- Top plate of a toy rover; it joins body, legs, four folding panels, mast and antenna. Datum: centre of its underside, x aft, z up, mm.
- Hull: rim 54 × 27.2 at z = 0, its end walls notched 7.9 wide at y = 0, down to z = −7.3; 2.4 holes at (0, ±7.6), their upper faces at z = −5.4, for tapping screws 2.2 × 6.5 whose heads seat at z = −6.8.
- Leg pegs: four pads at x = ±12, |y| = 11.9 to 17.4, z = −6.1. They sit in open slots that the deck must close. At each pad's inner end a tab rises to z = −2.3, its outer face at |y| = 11.9; the deck must stand outside it, or the legs pull out.
- Panels: 3 mm rods, held at any angle up to 150°. Side rods: y = ±30.9, z = 6.9, 21.7 free length. Rear rods: 32.2 from centre, ±30° from x, z = 9.1, 13.5 free length. Shut side panels need support at z = 5.3.
- Mast and antenna: 4.5 journals at x = ±27.7, from z = 2.4 to −4.4, where a 4.5 × 1 O-ring is squeezed against the end of each bearing as a brake.
- Two instruments: flatted 3.4 pegs, 2.7 long, at (−32.4, ±11). The flats lie 1.2 from the axis; the one at y = −11 faces −x, the one at y = 11 faces midway between −x and −y.
- Load: 50 N from a hand, 12.5 N per pad.
- 60,000 a year, indoor use.

One piece has to place everything, so I mould it in ABS, which is stiff yet springy enough for snap hinges. The plate is a 62 mm disc, cut to 56.9 mm across at the side hinges, 2.4 mm thick, with two lobes for the instruments.

Each hinge block has two pairs of jaws. The outer jaw carries the rod and hooks 0.6 or 0.7 mm over it. The inner wall, about 1.2 mm thick, stands free behind a slit and presses 0.2 mm into the rod, so the panel stays where it is put. Windows through the blocks under the hooks let the mould's core form them without side cores.

Hollow keepers reach down 6.1 mm onto the leg pads; they close the slots, stand 0.2 mm outside the tabs so that the legs can't pull out, and pass the hand's load straight to the legs. The screw bosses at (0, ±7.6) continue above the plate as rests for the side panels. Sleeves 7.6 mm across lengthen the journals' bearings to 6.8 mm. The instrument sockets are 3.3 mm deep, which leaves 0.6 mm for a gate stub on the peg.

CAD program (FreeCAD, mm):

```python
"""Deck. Round plate with two lobes and four hinge blocks; z = 0 is its underside."""

import FreeCAD as App
import Part
from FreeCAD import Vector
from math import cos, radians, sin, tan

DRAFT = 0.7
SLOPE = tan(radians(DRAFT))
SPRUNG = 0.2  # how far a hinge's spring wall is drawn into the rod that it grips
SLIP = 0.2  # on the diameter, for journals and for pegs that locate or are cemented
GATE_ROOM = 0.6  # left free for the stub of a clipped gate
PILOT_D = 1.75
BOSS_D = 4.6
PIVOT_X = 12
TAB_Y = 11.9
PAD_Z = 31.7
HULL_L = 54
HULL_WALL = 1.4
SCREW_Y, SCREW_SEAT = 7.6, 31
DECK_Z, DECK_T, DECK_R = 37.8, 2.4, 31
LOBE_X, LOBE_Y, LOBE_R, LOBE_SPLAY = -32.4, 11, 5.6, 10
RING_X, RING_R, RELIEF_W, RELIEF_H = 12.4, 11, 0.9, 0.4
REST_D = 3.8
MAST_X, POST_X = -27.7, 27.7
KEEPER_W, KEEPER_IN, KEEPER_OUT = 6.4, TAB_Y + 0.2, 17.6
GUSSET_Y, GUSSET_T, GUSSET_TIP, GUSSET_H = 12.8, 1.4, -36.8, 8.3
PEG_D, PEG_L, PEG_FLAT, PEG_FLOOR = 3.6, 2.7, 1.3, 1
PEG_SOCKET = PEG_L + GATE_ROOM
JOURNAL_D = 4.5
JOURNAL_L = 6.8
JOURNAL_DRAFT = 0.5
SLEEVE_D = 7.6
SLEEVE_H = JOURNAL_L - DECK_T
SWIVELS = (MAST_X, POST_X)
PETAL_T = 2
PETAL_BEVEL = 0.3
PETAL_GAP = 0.2
STICKER_T = 0.1
STICKER_RECESS = 0.2
ROD_D = 3
JAW_IN, JAW_OUT, JAW_TOP, LUG_L, CRADLE_L, NOTCH_DROP = 2.45, 4, 1.5, 5, 1.6, 2.8
HOOK_TOP, STOP_SLOPE = 2.5, 15  # the outer jaw's top over the rod's axis, and its fall outward
JAW_FLARE, SLIT = 0.45, 1
JAWS = {"side": (0.6, 1.9), "rear": (0.7, 3.3)}  # how far the hook reaches over the rod, and the floor between the jaws
SIDE_REACH, SIDE_Z, SIDE_BLOCK = 30.9, 44.7, 21.4
REAR_REACH, REAR_Z, REAR_BLOCK, REAR_ANGLE = 32.2, SIDE_Z + PETAL_T + PETAL_GAP, 13.2, 30
STICKER_DROP = PETAL_BEVEL - PETAL_T + STICKER_RECESS - STICKER_T
HINGES = {"near side": (-90, SIDE_REACH, SIDE_Z, SIDE_BLOCK), "far side": (90, SIDE_REACH, SIDE_Z, SIDE_BLOCK),
          "near rear": (-REAR_ANGLE, REAR_REACH, REAR_Z, REAR_BLOCK), "far rear": (REAR_ANGLE, REAR_REACH, REAR_Z, REAR_BLOCK)}
TUBE_TURN = 45


def outline(points):
    return Part.Face(Part.makePolygon(points + [points[0]]))


def spun(points, at=(0, 0)):
    """A solid of revolution from (radius, height) points, about Z."""
    x, y = at
    return outline([Vector(x + r, y, z) for r, z in points]).revolve(Vector(x, y, 0), Vector(0, 0, 1), 360)


def prism(points, width, x=0):
    """An outline of (y, z) points drawn out equally to both sides of its plane."""
    return outline([Vector(x - width / 2, y, z) for y, z in points]).extrude(Vector(width, 0, 0))


def rectangle(width, length, z, at, corner=0):
    """A wire at height z, with rounded corners if corner is given."""
    x, y = width / 2 - corner, length / 2 - corner
    centres = [Vector(at[0] + i * x, at[1] + j * y, z) for i, j in ((1, 1), (-1, 1), (-1, -1), (1, -1))]
    if not corner:
        return Part.makePolygon(centres + [centres[0]])
    arcs = [Part.makeCircle(corner, c, Vector(0, 0, 1), 90 * i, 90 * i + 90) for i, c in enumerate(centres)]
    edges = []
    for i, arc in enumerate(arcs):
        edges += [Part.makeLine(arcs[i - 1].Vertexes[-1].Point, arc.Vertexes[0].Point), arc]
    return Part.Wire(edges)


def pad(width, length, z0, z1, at=(0, 0), corner=0):
    """A rectangular block that tapers from z0 toward z1."""
    inset = abs(z1 - z0) * SLOPE
    root = rectangle(width, length, z0, at, corner)
    end = rectangle(width - 2 * inset, length - 2 * inset, z1, at, corner - inset if corner else 0)
    return Part.makeLoft([root, end], True, True)


def pin(d, z0, z1, at=(0, 0), lead=0):
    """A round boss that tapers from z0 toward z1, with a lead-in at its end."""
    r0, r1, way = d / 2, d / 2 - abs(z1 - z0) * SLOPE, 1 if z1 > z0 else -1
    end = [(r1, z1 - way * lead), (r1 - lead, z1)] if lead else [(r1, z1)]
    return spun([(0, z0), (r0, z0), *end, (0, z1)], at)


def socket(d, z0, z1, at=(0, 0), lead=0.3, lean=0):
    """A seat for a pin, from its chamfered mouth at z0 to z1."""
    way, end = 1 if z1 > z0 else -1, d / 2 - abs(z1 - z0) * tan(radians(lean))
    return spun([(0, z0), (d / 2 + lead, z0), (d / 2, z0 + way * lead), (end, z1), (0, z1)], at)


def hinge_place(name):
    """X along the hinge's axis, Y outward."""
    angle, reach, _, _ = HINGES[name]
    return App.Placement(Vector(reach * cos(radians(angle)), reach * sin(radians(angle)), 0),
                         App.Rotation(Vector(0, 0, 1), angle - 90))


def hook_nose(name):
    """Where the outer jaw's hook ends over the rod: out from the axis."""
    return ROD_D / 2 - JAWS[name.split()[1]][0]


def jaw_windows(name, top):
    """Windows under the hooks of a hinge block, from the deck's underside up to top."""
    span, end = LUG_L - CRADLE_L, HINGES[name][3] / 2 - CRADLE_L
    return [pad(span + 0.3, ROD_D / 2 + 0.6, 0, top, (s * (end - span / 2), ROD_D / 4 - 0.1)) for s in (-1, 1)]


def make_hinge_block(name):
    """Two C-lugs for a round rod. The outer jaws carry it in cradles and hook over it; the inner wall is the spring that brakes it and lets it in."""
    # The mouth looks inward and the stop falls outward, so a petal that is pressed on its stop draws its rod under the hooks
    _, _, z, length = HINGES[name]
    floor, nose = JAWS[name.split()[1]][1], hook_nose(name)
    h, seat, face = z - DECK_Z, (ROD_D + 0.1) / 2, SPRUNG - ROD_D / 2
    lean, notch = (h - floor) * SLOPE, length - 2 * LUG_L
    block = pad(length + 0.1, JAW_IN + JAW_OUT + 0.2, 0, h + HOOK_TOP, (0, (JAW_OUT - JAW_IN) / 2))
    block = block.cut(prism([(0, h + HOOK_TOP), (5, h + HOOK_TOP - 5 * tan(radians(STOP_SLOPE))), (5, h + 3), (0, h + 3)], 2 * length))
    outer = max(block.Faces, key=lambda f: f.CenterOfMass.y)
    block = block.makeFillet(0.3, [e for e in outer.Edges if e.CenterOfMass.z > 1])
    block = block.cut(pad(notch + 0.2, 10, h + HOOK_TOP, h - NOTCH_DROP))
    # The slit that frees the inner wall shows at the block's ends
    slit = prism([(face + lean, floor), (face + lean + SLIT, floor), (face + 2 * lean + SLIT, h), (nose, h), (nose, h + JAW_TOP + 0.2), (nose + 1, h + HOOK_TOP + 0.5),
                  (-4, h + HOOK_TOP + 0.5), (-4, h - 0.7), (0.3 - JAW_IN, h + JAW_TOP), (face - JAW_FLARE, h + JAW_TOP), (face, h + 0.1)], 2 * length)
    slit = slit.makeFillet(0.4, [e for e in slit.Edges if abs(e.CenterOfMass.z - floor) < 0.001 and e.Length > length])
    slit = slit.fuse(Part.makeCylinder(seat, 2 * length, Vector(-length, -0.05, h), Vector(1, 0, 0)))
    slit = slit.cut(prism([(-3, 0), (face + lean, 0), (face + lean, floor), (face, h + 0.1), (face - JAW_FLARE, h + JAW_TOP), (0.3 - JAW_IN, h + JAW_TOP), (-3, h + 0.4)], 2 * length))
    block = block.cut(slit)
    for s in (-1, 1):
        block = block.cut(prism([(0, h), (ROD_D / 2, h), (ROD_D / 2 + 0.1, h + HOOK_TOP), (0, h + HOOK_TOP)], 2 * CRADLE_L + 0.3, s * length / 2))
    for window in jaw_windows(name, h):
        block = block.cut(window)
    if "side" in name:  # hollow between the lugs
        block = block.cut(pad(notch - 2 * CRADLE_L, ROD_D / 2 + 0.8, h, floor, (0, ROD_D / 4 - 0.2)))
    return block.removeSplitter()


def sleeve_bore(x):
    """The bearing of a swivel's journal."""
    r = (JOURNAL_D + SLIP) / 2
    top = r + JOURNAL_L * tan(radians(JOURNAL_DRAFT))
    return spun([(0, DECK_T), (top + 0.25, DECK_T), (top, DECK_T - 0.25), (r, -SLEEVE_H), (0, -SLEEVE_H)], (x, 0))


rest = SIDE_Z + STICKER_DROP - DECK_Z

y = SIDE_REACH - JAW_IN
x = (DECK_R ** 2 - y ** 2) ** 0.5
plate = Part.Wire([
    Part.Arc(Vector(x, -y, 0), Vector(DECK_R, 0, 0), Vector(x, y, 0)).toShape(),
    Part.makeLine(Vector(x, y, 0), Vector(-x, y, 0)),
    Part.Arc(Vector(-x, y, 0), Vector(-DECK_R, 0, 0), Vector(-x, -y, 0)).toShape(),
    Part.makeLine(Vector(-x, -y, 0), Vector(x, -y, 0)),
])
deck = Part.Face(plate).extrude(Vector(0, 0, DECK_T))

x, y = -LOBE_R * sin(radians(LOBE_SPLAY)), LOBE_R * cos(radians(LOBE_SPLAY))
flank = y + 10 * tan(radians(LOBE_SPLAY))
sides = Part.makePolygon([Vector(x, -y, 0), Vector(x + 10, -flank, 0), Vector(x + 10, flank, 0), Vector(x, y, 0)])
arc = Part.Arc(Vector(x, y, 0), Vector(-LOBE_R, 0, 0), Vector(x, -y, 0)).toShape()
lobe = Part.Face(Part.Wire([arc] + sides.Edges)).extrude(Vector(0, 0, DECK_T))
for s in (-1, 1):
    deck = deck.fuse(lobe.translated(Vector(LOBE_X, s * LOBE_Y, 0)))
deck = deck.removeSplitter()
deck = deck.makeChamfer(0.3, [e for e in deck.Edges if e.BoundBox.ZMin > DECK_T - 0.01])

for name, (_, _, _, length) in HINGES.items():
    # The inner wall's foot blends into the deck
    foot = -JAW_IN - 0.05
    blend = prism([(foot - 0.5, 0), (foot + 0.3, 0), (foot + 0.3, DECK_T + 0.8), (foot - 0.15, DECK_T + 0.2), (foot - 0.5, DECK_T)], length)
    place = hinge_place(name).toMatrix()
    deck = deck.fuse(make_hinge_block(name).transformed(place))
    deck = deck.fuse(blend.transformed(place))
deck = deck.removeSplitter()

# Two crossed rings in relief, and the bosses on which the side petals rest
for x in (-RING_X, RING_X):
    at = Vector(x, 0, DECK_T)
    ring = Part.makeCylinder(RING_R + RELIEF_W / 2, RELIEF_H, at).cut(Part.makeCylinder(RING_R - RELIEF_W / 2, RELIEF_H, at))
    ring = ring.fuse(Part.makeBox(2 * RING_R, RELIEF_W, RELIEF_H, at - Vector(RING_R, RELIEF_W / 2, 0)))
    ring = ring.fuse(Part.makeBox(RELIEF_W, 2 * RING_R, RELIEF_H, at - Vector(RELIEF_W / 2, RING_R, 0)))
    deck = deck.fuse(ring.removeSplitter())
for y in (-SCREW_Y, SCREW_Y):
    foot = SCREW_SEAT + HULL_WALL - DECK_Z
    deck = deck.fuse(pin(REST_D, DECK_T, rest, (0, y)))
    deck = deck.fuse(pin(BOSS_D, 0, foot, (0, y), lead=0.2))
    deck = deck.cut(socket(PILOT_D, foot, 0, (0, y), lean=DRAFT))
    deck = deck.cut(pin(PILOT_D + 0.05, rest, 0, (0, y)))

# Keepers that close the hull's slots over the leg frames' pegs
for x in (-PIVOT_X, PIVOT_X):
    for s in (-1, 1):
        at, depth = (x, s * (KEEPER_IN + KEEPER_OUT) / 2), KEEPER_OUT - KEEPER_IN
        deck = deck.fuse(pad(KEEPER_W + 0.2, depth, 0, PAD_Z - DECK_Z, at, 0.4))
        deck = deck.cut(pad(KEEPER_W - 2.6, depth - 2.8, PAD_Z - DECK_Z, 0, at, 0.4))

# Gussets and flatted sockets under the lobes
for s, turn in ((-1, 0), (1, TUBE_TURN)):
    root = -HULL_L / 2 - 0.1
    gusset = pad(root - GUSSET_TIP, GUSSET_T, 0, -GUSSET_H, ((root + GUSSET_TIP) / 2, s * GUSSET_Y))
    below = outline([Vector(GUSSET_TIP - 1, -30, -0.6), Vector(root + 0.5, -30, -GUSSET_H - 0.2), Vector(GUSSET_TIP - 1, -30, -10)])
    deck = deck.fuse(gusset.cut(below.extrude(Vector(0, 60, 0))))
    deck = deck.fuse(pin(PEG_D + 2.6, 0, DECK_T - PEG_SOCKET - PEG_FLOOR, (LOBE_X, s * LOBE_Y)))
    hole = socket(PEG_D, DECK_T, DECK_T - PEG_SOCKET)
    hole = hole.cut(Part.makeBox(2, 6, 30, Vector(-PEG_FLAT - 2, -3, -15)))
    place = App.Placement(Vector(LOBE_X, s * LOBE_Y, 0), App.Rotation(Vector(0, 0, 1), turn))
    deck = deck.cut(hole.transformed(place.toMatrix()))

# Sleeves for the mast and the antenna post
for x in SWIVELS:
    deck = deck.fuse(pin(SLEEVE_D, 0, -SLEEVE_H, (x, 0)))
    deck = deck.fuse(pin(SLEEVE_D, 0, DECK_T, (x, 0), lead=0.25))
    deck = deck.cut(sleeve_bore(x))

result = deck.removeSplitter()
Part.show(result)
```
